An index or ring finger has to be held to the back of a therapy glove, which bends it some hundreds of times a day. The glove's back is a strip of 2 mm cloth, 27 mm wide near the tip. Take the origin on its outside at the fingertip mounting, y toward the tip, z toward the finger. At the tip the strip turns up toward the finger at 55°, round an outside radius of 4 mm, and closes the end; its flat outer faces would meet at y = −3.5 mm. The finger's joints lie at about y = −26 and −53 mm and bend by up to 50° and 85°. The part is joined to the strip's edges, must take fingers of different thickness, and touches damp skin. Yearly need: 80,000.

Stretch matters most here, so I use 1.5 mm neoprene. It gives to a thicker finger and still holds a thin one, and it stands damp skin. It is cut flat with a steel-rule die, rolled into an arch and stitched to the strip's edges.

The arch is 27 mm across outside, to meet the strip, which leaves 24 mm inside. It is 66 mm long, so it holds the finger on both sides of both joints. Its crown stands 10.5 mm over the strip at the tip and rises at 7° to about 18.6 mm at the mouth, as a finger thickens toward its root. The front edge is cut on the slant to meet the turned-up end.

When the middle joint bends, cloth on the palm side is pushed together. A cross slit, 17 mm long and 3.4 mm wide, lies about 7 mm ahead of that joint, 17 mm from the mouth, and gives the cloth a place to fold. The same stroke cuts it.

CAD program (CadQuery, mm):

```python
"""Finger sleeve."""

import math
import cadquery as cq


def sin(angle):
    return math.sin(math.radians(angle))


def cos(angle):
    return math.cos(math.radians(angle))


def tan(angle):
    return math.tan(math.radians(angle))


PANEL_T = 2
SLEEVE_T = 1.5
FOLDS = 4
FOLD_PITCH = 3.5
COLLAR_W = 7
PITCH = FOLDS * FOLD_PITCH + COLLAR_W
SLIT = (17, 3.4, 1.6)  # length, width, width at its ends
NOSE_ANGLE, NOSE_R = 55, 4
SLEEVE_L, SLEEVE_W = 66, 27
SLEEVE_NOSE, SLEEVE_RISE = 10.5, 7
SLIT_AT = 17  # from the sleeve's open end


def on_nose(z, depth=PANEL_T):
    """The point (y, z) of the turned-up end that lies depth inside the cloth's outer face."""
    return -COLLAR_W / 2 + z / tan(NOSE_ANGLE) - depth / sin(NOSE_ANGLE), z


def slit_cutter(y):
    length, width, end = SLIT
    x = (length - end) / 2
    lean = 2 * math.degrees(math.atan((width - end) / 2 / x))
    dx, dy = end / 2 * sin(lean), end / 2 * cos(lean)
    return (
        cq.Workplane("XY", origin=(0, y, 0))
        .moveTo(-x - dx, dy)
        .threePointArc((0, width / 2), (x + dx, dy))
        .threePointArc((length / 2, 0), (x + dx, -dy))
        .threePointArc((0, -width / 2), (-x - dx, -dy))
        .threePointArc((-length / 2, 0), (-x - dx, dy))
        .close()
        .extrude(SLEEVE_W)
    )


def over_back(rear, depth):
    """The room over a digit's back, from rear to its turned-up end, depth inside the cloth's outer face."""
    top = 2 * PITCH
    corner = on_nose(depth, depth)
    return (
        cq.Workplane("YZ")
        .polyline([(rear, depth), corner, on_nose(top, depth), (rear, top)])
        .close()
        .extrude(PITCH, both=True)
        .edges(cq.selectors.NearestToPointSelector((0, *corner)))
        .fillet(NOSE_R - depth)
    )


# Where the sleeve's crown meets the turned-up end, and where its open end lies
tip = cq.Vector(0, *on_nose(PANEL_T + SLEEVE_NOSE))
mouth = tip.y - SLEEVE_L

# The plane across the sleeve at its tip: z along the digit
up = cq.Vector(0, sin(SLEEVE_RISE), cos(SLEEVE_RISE))
across = cq.Plane(
    origin=tip - up * (SLEEVE_W / 2),
    xDir=up * -1,
    normal=(0, cos(SLEEVE_RISE), -sin(SLEEVE_RISE)),
)

digit = (
    cq.Workplane(across)
    .workplane(offset=1)
    .circle(SLEEVE_W / 2)
    .extrude(-2 * SLEEVE_L)
    .intersect(over_back(mouth, PANEL_T))
    .cut(slit_cutter(mouth + SLIT_AT))
)

# The outside of the sleeve, thickened towards the digit
skin = max(digit.faces("%CYLINDER").vals(), key=lambda f: f.Area()).clean()

result = cq.Workplane(obj=skin.thicken(-SLEEVE_T))
```
